- Carries a robot's head, and turns with it by 50° each way.
- Datum: the turning servo's output disc, z = 0 on the upright axis; the face looks toward −y.
- Disc: Ø26, four M3 threads on an 18 mm circle, at 45° to x.
- Deck round the disc: its top at z = 3, with a Ø28 hole on the axis.
- Bearing: 30 × 42 × 7 mm, between z = 4 and 11. Its housing's rim also ends at z = 11.
- The nodding servo stands upright above: case 40 mm along x, 34 along y, its bottom at z = 62. It has M3 threads in both sides at y ±13, z = 67 and 85.
- That servo's own discs, Ø26, turn about x at z = 107, just outside its case.
- Head 3.5 kg; nodding peak 8 N m.
- One per robot, 40 a year.

This is a fork on a journal, milled in one piece from 7075-T6, so the bearing's seat and the nodding axis stay true to each other.

The Ø30 journal carries the bearing, whose inner ring stops on a Ø33 shoulder. The servo below then turns the head without bearing its weight, and only helps to keep it upright. The fork's floor starts at z = 13, 2 mm above the bearing housing. It is 10 mm thick, and the four M3 heads are sunk through it into the journal, within reach between the cheeks before the upper servo goes in.

The cheeks stand 40.1 mm apart and are 4.45 mm thick. They end at z = 90, 4 mm below the nodding discs. Even beside the 24 × 25 mm windows, 8 N m gives only 3 to 4 MPa, so strength doesn't set their thickness.

CAD program (OpenSCAD, mm):

```openscad
// Neck post. Round its own upright axis; the nodding servo stands between its cheeks.
// Here z is the height in the robot: the turning servo's disc, z = 0 in the brief, lies at z = 1371 (NECK_FOOT).

$fn = 96;

eps = 0.01;
NOD_Z = 1478;
FAR = 400;

CLEAR_3 = 3.4;  // clearance hole
BORED_3 = 6;    // counterbore for cap screws
SNUG = 0.01;
DECK_T = 6;
SHOULDER_DECK = 1368;
SERVO_H = 40;        // neck servo: height
HORN = [26, 3, 18];  // horn: diameter, height, screw circle
SERVO_HOLES = [for (x = [-13, 13], y = [22, 40]) [x, y]];
NECK_BEARING_D = 30;
NECK_FOOT = SHOULDER_DECK + HORN[1];
NECK_HALF = SERVO_H / 2 + 4.5;
NECK_BASE = [1384, 1394];

inner = SERVO_H / 2 + 0.05;

function unit(v) = v / norm(v);
function turn(a) = a > 180 ? a - 360 : a < -180 ? a + 360 : a;

// The arc that rounds corner p, between its neighbours, by radius r
function arc(before, p, after, r, steps = 16) =
    let (
        a = unit(before - p),
        b = unit(after - p),
        half = acos(a * b) / 2,
        reach = r / tan(half),
        centre = p + unit(a + b) * r / sin(half),
        from = p + a * reach - centre,
        to = p + b * reach - centre,
        start = atan2(from[1], from[0]),
        sweep = turn(atan2(to[1], to[0]) - start)
    )
    [for (k = [0 : steps])
        centre + r * [cos(start + sweep * k / steps), sin(start + sweep * k / steps)]];

// A polygon of [u, v] or [u, v, radius]
module outline(points) {
    n = len(points);
    corners = [for (p = points) [p[0], p[1]]];
    polygon([
        for (k = [0 : n - 1])
            each len(points[k]) > 2
                ? arc(corners[(k + n - 1) % n], corners[k], corners[(k + 1) % n], points[k][2])
                : [corners[k]]
    ]);
}

module rect(u0, u1, v0, v1, r) {
    offset(r = r) offset(delta = -r)
        translate([u0, v0]) square([u1 - u0, v1 - v0]);
}

// Sketch in (y, z), extruded both ways along x
module along_x(length) {
    rotate([90, 0, 90]) linear_extrude(length, center = true) children();
}

// Sketch in (x, z), extruded both ways along y
module along_y(length) {
    rotate([90, 0, 0]) linear_extrude(length, center = true) children();
}

module disc(d, lo, hi) {
    translate([0, 0, lo]) cylinder(d = d, h = hi - lo);
}

module horn_holes(d, lo, hi) {
    for (k = [0 : 3])
        rotate([0, 0, 45 + 90 * k])
            translate([HORN[2] / 2, 0, 0]) disc(d, lo, hi);
}

module post() {
    difference() {
        union() {
            along_x(2 * NECK_HALF)
                outline([
                    [-24, NECK_BASE[0]], [27, NECK_BASE[0]],
                    [27, 1404, 4], [20, 1412, 5],
                    [20, NOD_Z - 17, 4], [-19, NOD_Z - 17, 4],
                    [-19, 1436, 5], [-24, 1428, 4]
                ]);
            disc(NECK_BEARING_D + 3, NECK_BASE[0] - 2, NECK_BASE[0] + 1);
            disc(NECK_BEARING_D + SNUG, SHOULDER_DECK + DECK_T + 0.5, NECK_BASE[0] + 1);
            disc(HORN[0], NECK_FOOT, NECK_BASE[0] + 1);
        }
        along_y(FAR) rect(-inner, inner, NECK_BASE[1], 1500, 4.5);
        horn_holes(CLEAR_3, NECK_FOOT - eps, NOD_Z);
        horn_holes(BORED_3, NECK_FOOT + 9.2, NOD_Z);
        along_x(FAR)
            for (p = SERVO_HOLES)
                translate([p[0], NOD_Z - p[1]]) circle(d = CLEAR_3);
        along_x(FAR) rect(-12, 12, 1403, 1428, 5);
    }
}

post();
```
